The deck of a quadcopter, on which the pilot straps a battery of up to 950 g. Coordinates in mm: x left, y aft, from midway between the motors.

- It rests on eight posts with M3 threads: (±17.5, -122.5), (±10, -87.5), (±10, -3), (±12.5, 75.5).
- At full thrust the battery presses with 52 N, spread over the two bays between y = -87.5 and 75.5.
- Screws end 2 mm below its underside at (±15.25, -57.75) and (±15.25, -27.25); it must not sag onto them.
- Two camera cheeks, 2.5 mm thick with inner faces at x = ±12, hold in it by tabs 2 mm high, at y = -118.5 to -114 and -110 to -105.5.
- Straps 20 mm wide go round its sides. A 15 mm strap must also be able to pass through it between y = 35 and 52.
- Keep it light; carbon-fibre sheet can't be had. 12,000 a year.

Strength and sag set the thickness. I take 26 N in each bay and treat the plate as resting freely on its posts.

- Front bay, 84.5 mm long and 33 mm wide: at 2 mm and 7 GPa it sags 1.3 mm, less than the 2 mm to the screws.
- Rear bay, where the strap slots leave 22 mm: 255 N mm / 14.7 mm³ = 17 MPa, against about 100 for the material.

So 2 mm phenolic laminate will do, drilled and routed.

The sides draw in to 33 mm between the posts, where the wide straps pass, and widen to 37 mm at the rear middle pair. The two strap slots are 5.5 mm wide with slanted ends; 15.5 mm of their length lies square across, enough for the narrow strap. Slots for the cheeks' tabs have 0.1 mm of play all round and drilled corner reliefs. The nose is open between the cheeks.

The model, in CadQuery:

```python
"""Top plate."""

import cadquery as cq

TOP_T = 2
CHEEK_T = 2.5
M3_CLEAR = 3.2
NOSE_POST, FRONT_POST, REAR_POST, TAIL_POST = (17.5, -122.5), (10, -87.5), (10, -3), (12.5, 75.5)
TOP_EDGE = [(8, -117.5, 8), (11.5, -126.3, 1), (21.5, -126.3, 3.5), (21.5, -120, 3), (18.5, -118, 2), (18.5, -94, 2), (16.5, -91.5, 2), (16.5, -13, 2),
            (18.5, -10, 2), (18.5, 3, 2), (16.5, 6, 2), (16.5, 79.3, 3), (9.5, 79.3, 2), (7, 77, 2)]
SLOT_X = 2.5
SLOT_W = 5.5
SLOT_SKEW = 2.5
TOP_SLOT = (33, 51)
CHEEK_X, TAB_PLAY, RELIEF_D = 12, 0.2, 1.5
TOP_TABS = [(-118.5, -114), (-110, -105.5)]


def both(points):
    """Each place on the left, then its twin on the right."""
    return [(s * x, y) for x, y in points for s in (1, -1)]


def whole(half):
    """A symmetric outline from the corners of its left half."""
    return [*half, *((-x, y, r) for x, y, r in reversed(half) if x)]


def outline(corners):
    """A sketch from corners (x, y, radius)."""
    points = [(x, y) for x, y, _ in corners]
    sketch = cq.Sketch().polygon([*points, points[0]])
    for x, y, r in corners:
        sketch = sketch.vertices(cq.selectors.NearestToPointSelector((x, y, 0))).fillet(r).reset()
    return sketch


def cut_tab_slots(plate, tabs):
    """For the cheeks' tabs, with a drilled relief at each corner."""
    for y0, y1 in tabs:
        w, h = CHEEK_T + TAB_PLAY, y1 - y0 + TAB_PLAY
        places = both([(CHEEK_X + CHEEK_T / 2, (y0 + y1) / 2)])
        reliefs = [(x + i * w / 2, y + j * h / 2) for x, y in places for i in (-1, 1) for j in (-1, 1)]
        plate = plate.pushPoints(places).rect(w, h).cutThruAll()
        plate = plate.pushPoints(reliefs).circle(RELIEF_D / 2).cutThruAll()
    return plate


def slot_corners(span, corner):
    (y0, y1), x0, x1 = span, SLOT_X, SLOT_X + SLOT_W
    return [(x0, y0, corner), (x1, y0 + SLOT_SKEW, corner), (x1, y1 + SLOT_SKEW, corner), (x0, y1, corner)]


plate = (
    cq.Workplane("XY")
    .placeSketch(outline(whole(TOP_EDGE)))
    .extrude(TOP_T)
    .pushPoints(both([NOSE_POST, FRONT_POST, REAR_POST, TAIL_POST]))
    .circle(M3_CLEAR / 2)
    .cutThruAll()
)
plate = cut_tab_slots(plate, TOP_TABS)

deck_slot = cq.Workplane("XY").placeSketch(outline(slot_corners(TOP_SLOT, 1.6))).extrude(TOP_T)

result = plate.cut(deck_slot).cut(deck_slot.mirror("YZ"))
```
